- Foot of a small sprung joint that ties a position sensor's rod to a moving slide.
- Datum: joint axis, top of the tab that it stands on; z up, in mm.
- Tab: 9 thick, threaded M5 right through, edge 7.5 from the axis. Nothing may stick out underneath.
- Sleeve above: 13 outside, M9×0.75 inside over 7.5, lower end at z=10.
- Spring inside the sleeve: 6.5 outside, wire 0.7, standing on z=16 and pressing with 6.7 N.
- A sliding disc above the spring comes down to z=19 and needs 1 mm to give way.
- The sleeve is screwed on while this part is held with a spanner.
- Clean room, dry. 200 a year.

Since the joint carries little more than its 6.7 N spring, lightness and easy turning decide: aluminium 6061 from bar, anodised.

An M5 stud 7.5 mm long fills most of the tab's thread and ends 1.5 mm short of its underside. A flange 15 mm across reaches the tab's edge and sets the joint upright. Above it the 11 mm neck has two flats, 10 mm apart, for the spanner. The neck's top at z=10 is the shoulder that the sleeve stops on, so the height inside the joint does not depend on how far the thread is turned.

The M9×0.75 thread runs up to z=16 and has about five full turns. A 1.6 mm relief at its root lets the sleeve reach the shoulder. The spring stands on the thread's end face, round a spigot 4.8 mm across that fits its 5.1 mm inside. The spigot is 2 mm high and leaves the disc its 1 mm.

CAD program (build123d, mm):

```python
"""Joint base."""

from build123d import *

ON_BASE = (Align.CENTER, Align.CENTER, Align.MIN)
PITCH = {2: 0.4, 2.5: 0.45, 3: 0.5, 4: 0.7, 5: 0.8}
LEAD_IN = 0.3
BASE_D, BASE_H, NECK_D, NECK_FLATS, NECK_TOP = 15, 4, 11, 10, 10
BASE_STUD_D, BASE_STUD_L = 5, 7.5
SLEEVE_THREAD_D, SLEEVE_PITCH, BASE_TOP = 9, 0.75, 16  # five turns, which carry only the spring
RELIEF_W = 1.6  # thread reliefs
SPIGOT_D, SPIGOT_H = 4.8, 2  # seats of the spring


def turned(profile):
    """A solid of revolution about z, from (radius, z) corners."""
    with BuildPart() as solid:
        with BuildSketch(Plane.XZ):
            with BuildLine():
                Polyline(*profile, close=True)
            make_face()
        revolve(axis=Axis.Z)
    return solid.part


def block(x, y, z, mode=Mode.ADD):
    """A box between two values of x, of y and of z."""
    with Locations((x[0], y[0], z[0])):
        Box(x[1] - x[0], y[1] - y[0], z[1] - z[0], align=Align.MIN, mode=mode)


def stud_corners(d, length, pitch, relief):
    """Profile of a threaded stud under z = 0, from its tip to the shoulder."""
    root = d / 2 - 0.7 * pitch
    return [(0, -length), (root, -length), (d / 2, -length + 0.7 * pitch), (d / 2, -relief), (root, -relief), (root, 0)]


def flats(across, low, high):
    """Cuts two spanner flats that look along y."""
    for side in (-1, 1):
        block((-across, across), sorted((side * across / 2, side * across)), (low, high), Mode.SUBTRACT)


thread = [(r, NECK_TOP - z) for r, z in stud_corners(SLEEVE_THREAD_D, BASE_TOP - NECK_TOP, SLEEVE_PITCH, RELIEF_W)[:0:-1]]
with BuildPart() as base:
    add(turned([*stud_corners(BASE_STUD_D, BASE_STUD_L, PITCH[BASE_STUD_D], RELIEF_W), (BASE_D / 2, 0), (BASE_D / 2, BASE_H - LEAD_IN), (BASE_D / 2 - LEAD_IN, BASE_H),
                (NECK_D / 2, BASE_H), (NECK_D / 2, NECK_TOP), *thread, (0, BASE_TOP)]))
    with Locations((0, 0, BASE_TOP)):
        Cylinder(SPIGOT_D / 2, SPIGOT_H, align=ON_BASE)
    chamfer(base.edges().group_by(Axis.Z)[-1], LEAD_IN)
    flats(NECK_FLATS, BASE_H, NECK_TOP)

result = base.part
```
